Between a hydraulic piston and the gear rack that it drives, this link carries 6.9 kN pushing and 5.8 kN pulling over a 113 mm stroke. The rack's end face and the tip of the piston's spear are 185 mm apart. The rack takes 20 mm of M16 x 1.5 and an 8 mm jam nut, and its position must be adjustable; the piston has a 20 mm pilot bore, 5 deep, with M16 x 1.5 beyond. A 20 mm bush, an oil seal and a wiper run on the part, and the wiper comes within 25 mm of the rack's face. The yearly need is 200.

The seals need a hard, smooth surface of one diameter, so I turn the rod from C45, grind it to 19.90 mm and bring it to 19.94 mm with 0.02 mm of hard chrome. Both M16 threads are smaller than the body, and a 2 mm taper leads the seals on.

The front thread takes the rack and nut and leaves 3 mm for adjustment. At the other end the body enters the piston's pilot by 5 mm and seats on its shoulder, so the pilot, not the thread, centres the piston.

Reliefs of 13.8 mm let the threads finish cleanly. They are the weakest sections: 6,900 / 150 = 46 MPa.

A spanner must hold the rod while the nut is tightened. Flats 17 mm apart in the body itself would cut through the taper and end in a square step 1.5 mm high, which can nick the seal and the wiper as the rod is pushed through them. Rounding the step's edge by 0.5 mm would still leave 1 mm of it square. So the two flats, 14 mm apart and 7 long, are on an 18 mm neck ahead of the taper. The lips are at least 19.2 mm across when free, so they pass the neck without touching it and meet the taper first. The taper ends 23 mm from the rack's face, 2 mm short of the wiper. Overall length is 237 mm.

CAD program (build123d, mm):

```python
"""Long piston rod. z runs toward the piston from the rod's front end, 20 mm inside the rack, so the rack's end face is at z = 20."""

from math import pi
from build123d import *

MODULE = 2
PITCH = pi * MODULE
RACK_L = 145
RACK_LEAD = 3.5 * PITCH
LONG = 114  # stroke that the cylinder has room for; the rack is stopped about 1 mm sooner
RUN = 0.06
PAD_Y = -156
SHIM_T = 3
FLANGE_T = 12
ROD_COVER_T = 24
NECK = 5
COVER_SPIGOT = 10
PISTON_PILOT = 5
PISTON_STUD = 27
SPEAR_L = 16
ROD_D = 20
ROD_THREAD = 16
ROD_ENGAGED = 20
ROD_RELIEF = 13.8
ROD_SHOULDER = ROD_ENGAGED + 14
ROD_NECK_D = 18  # passes the free lips of seal and wiper, so the spanner flats can't nick them
ROD_FLATS = 14
ROD_FLAT_L = 7
ROD_COVER_Z = SHIM_T + FLANGE_T + ROD_COVER_T
TUBE_Z, RACK_Z = ROD_COVER_Z + NECK, PAD_Y - RACK_LEAD
ROD_Z = RACK_Z + RACK_L - ROD_ENGAGED


def piston_z(stroke):
    return TUBE_Z + COVER_SPIGOT + stroke


def land(d, start, end, first=0.0, last=0.0):
    """One diameter with a chamfer at each end; negative chamfers open a bore."""
    return [(d - 2 * first, start)] * bool(first) + [(d, start + abs(first)), (d, end - abs(last))] + [(d - 2 * last, end)] * bool(last)


def rod_outline(stroke):
    front, back = ROD_SHOULDER, piston_z(stroke) - SPEAR_L + PISTON_PILOT - ROD_Z
    return (land(ROD_THREAD, 0, front - 3, 1.2) + land(ROD_RELIEF, front - 3, front) + land(ROD_NECK_D, front, front + ROD_FLAT_L)
            + land(ROD_D - RUN, front + ROD_FLAT_L + 2, back)
            + land(ROD_RELIEF, back, back + 3) + land(ROD_THREAD, back + 3, back + PISTON_STUD, 0, 1.2))


def half_section(outside, inside=None):
    """The face that a turned outline is revolved from."""
    inside = inside or [(0, outside[0][1]), (0, outside[-1][1])]
    with BuildSketch(Plane.XZ) as sketch:
        Polygon(*[(d / 2, z) for d, z in outside + inside[::-1]], align=None)
    return sketch.sketch


stroke = LONG

with BuildPart() as part:
    revolve(half_section(rod_outline(stroke)))
    with Locations((0, 0, ROD_SHOULDER)), PolarLocations(ROD_FLATS / 2, 2):
        Box(ROD_D, ROD_D, ROD_FLAT_L, align=(Align.MIN, Align.CENTER, Align.MIN), mode=Mode.SUBTRACT)

result = part.part
```
